Two 4.5 kg batteries lie under a robot's deck, and crews change them outdoors without tools. Design the lid. Coordinates: x aft, z up, y from the centre line; deck top z = 226.

- Opening: x = 13 to 287, y = ±95, corners 10 mm.
- Hinge axis: x = −8, z = 236. Blocks fill |y| = 48 to 92; 5 mm pins stick out to |y| = 111. Opens 78°.
- Draw latches seat at z = 241, with M3 screws at x = 263 and 277, y = ±57. They pull aft and only 11° down, so the rear edge can rise slightly.
- Handles at z = 241, M5 screws at x = 146 and 280, y = ±82.
- Seal: soft foam, 6 mm wide and 10 mm high, 2 mm outside the opening.
- Foam pads, 30 mm thick, press on the batteries' tops at z = 213.
- A panel stands at x = 303.
- If the robot rolls over, 9 kg lies on the lid.
- IP65; 40 a year.

The latches barely press the lid down, so the seal must follow it. The underside lies at z = 228, and a groove 4 mm deep holds the foam. It is squeezed from 10 to 6 mm, or 40 %, which leaves something in hand when the rear edge lifts.

The lid is milled from 6061 plate, hollowed from below to a 3 mm skin and then faced down round a central ridge. The ridge rises 11 mm and is hollow too; it stiffens the wide skin against the batteries in a roll-over. The ceiling at z = 238 leaves 25 mm for the 30 mm pads, so they hold the batteries down.

Ears outside the hinge blocks reach forward to x = −14 and take the pins in 5.1 mm holes. Their lower corner would swing 10 mm from the axis, exactly down to the deck, so it is cut off at an angle.

At 78° the lid's weight still lies aft of the axis, so by itself it would fall shut on hands in the battery bay. A prop holds it: a stainless bar, 3 × 8 mm and 135 mm from its pivot to the centre of its rounded foot. It lies in a recess in the lid's edge at y = 112, outside the seal, and turns on an M4 shoulder screw in a blind thread; a spring washer keeps it where it is put. One of the crew lifts the lid to 78°, swings the prop down beside the opening and lets the lid settle on it at 76°. The foot would slide aft on a plain deck, so a slot is asked of the deck's designer: 4 mm wide, 2 mm deep, from x = 66 to 77.5 at y = 109. The prop pushes 72 mm from the hinge axis, so 50 N on the rear edge, 306 mm out, adds some 210 N to its load; it would buckle near 1900 N.

Screws for latches and handles go in from inside through the skin. Their eight holes lie within the seal and would let a jet of water in under the feet, so latches and handles are bedded in sealant, and their screws are set in thread-locker, which seals the threads. The rear edge stops 5 mm short of the panel.

The model, in CadQuery:

```python
"""Battery lid."""

import cadquery as cq

CLEAR = {2.5: 2.9, 3: 3.4, 4: 4.5, 5: 5.5, 6: 6.6, 8: 9, 10: 11}
SKIN = 3
PACK = (270, 80, 125)
PACK_X = 150
LID_FRONT, LID_REAR, LID_HALF, LID_LOW, LID_TOP, RIDGE_TOP = 2, 298, 112, 228, 241, 252
LID_HINGE, HINGE_Y, HINGE_WIDE = (-8, 236), 70, 44
LID_GROOVE = 4
FOAM_PLAY = 0.25
HANDLE_Y, HANDLE_SCREWS_X = 82, (146, 280)
LATCH_X = 289
LATCH_Y = 57
LATCH_SCREWS = [(-26, 0), (-12, 0)]
PROP_PIN, PROP_ROOM, PROP_DEEP = (112, 236), (88, 257), 5  # the prop's pivot, and its recess in the lid's edge


def oblong(x0, x1, y0, y1, radius, start, end, grown=0):
    """A block with rounded upright edges between two levels, grown sideways."""
    return (
        cq.Workplane("XY", origin=((x0 + x1) / 2, (y0 + y1) / 2, start))
        .rect(x1 - x0 + 2 * grown, y1 - y0 + 2 * grown)
        .extrude(end - start)
        .edges("|Z")
        .fillet(radius + grown)
    )


HATCHWAY = (PACK_X - PACK[0] / 2 - 2, PACK_X + PACK[0] / 2 + 2, -95, 95)


def lid_seal(play):
    outer = oblong(*HATCHWAY, 10, LID_LOW, LID_LOW + LID_GROOVE, 8 + play)
    return outer.cut(oblong(*HATCHWAY, 10, LID_LOW, LID_LOW + LID_GROOVE, 2 - play))


ear = LID_HINGE[0] - 6
ear_y = HINGE_Y + HINGE_WIDE / 2 + 0.5
lid = (
    cq.Workplane("XY", origin=(0, 0, LID_LOW))
    .polyline([
        (LID_FRONT, ear_y), (ear, ear_y), (ear, LID_HALF), (LID_REAR, LID_HALF),
        (LID_REAR, -LID_HALF), (ear, -LID_HALF), (ear, -ear_y), (LID_FRONT, -ear_y),
    ])
    .close()
    .extrude(LID_TOP - LID_LOW)
)
lid = lid.edges("|Z").filter(lambda e: abs(e.Center().x - LID_FRONT) < 0.1).fillet(2)
lid = lid.edges("|Z").filter(lambda e: abs(e.Center().x - LID_REAR) < 0.1).fillet(6)
lid = lid.faces("<X").edges("<Z").chamfer(4)

rise = RIDGE_TOP - LID_TOP
ridge = (
    cq.Workplane("XY", origin=((14 + 250) / 2, 0, LID_TOP))
    .rect(250 - 14, 2 * 44)
    .extrude(rise, taper=45)
)
lid = (
    lid.union(ridge)
    .cut(oblong(*HATCHWAY, 10, LID_LOW, LID_TOP - SKIN))
    .cut(oblong(26, 238, -32, 32, 10, LID_LOW, RIDGE_TOP - SKIN))
    .cut(lid_seal(FOAM_PLAY))
)

hinge_holes = cq.Workplane("XZ").center(*LID_HINGE).circle(5.1 / 2).extrude(LID_HALF + 1, both=True)
top = cq.Workplane("XY", origin=(0, 0, LID_TOP))
handle_holes = (
    top.pushPoints([(x, s * HANDLE_Y) for s in (1, -1) for x in HANDLE_SCREWS_X])
    .circle(CLEAR[5] / 2)
    .extrude(-5)
)
# latches and handles are bedded in sealant
latch_holes = (
    top.pushPoints([(LATCH_X + x, s * LATCH_Y + y) for s in (1, -1) for x, y in LATCH_SCREWS])
    .circle(CLEAR[3] / 2)
    .extrude(-5)
)
lid = lid.cut(hinge_holes).cut(handle_holes).cut(latch_holes)

edge = LID_HALF - PROP_DEEP
lid = lid.cut(oblong(*PROP_ROOM, edge, LID_HALF + 5, 4.5, LID_LOW, LID_TOP))
pin = cq.Workplane("XZ", origin=(PROP_PIN[0], edge, PROP_PIN[1]))
lid = lid.cut(pin.circle(4 / 2).extrude(7)).cut(pin.circle(3.3 / 2).extrude(9.1))  # a blind M4 thread

result = lid
```
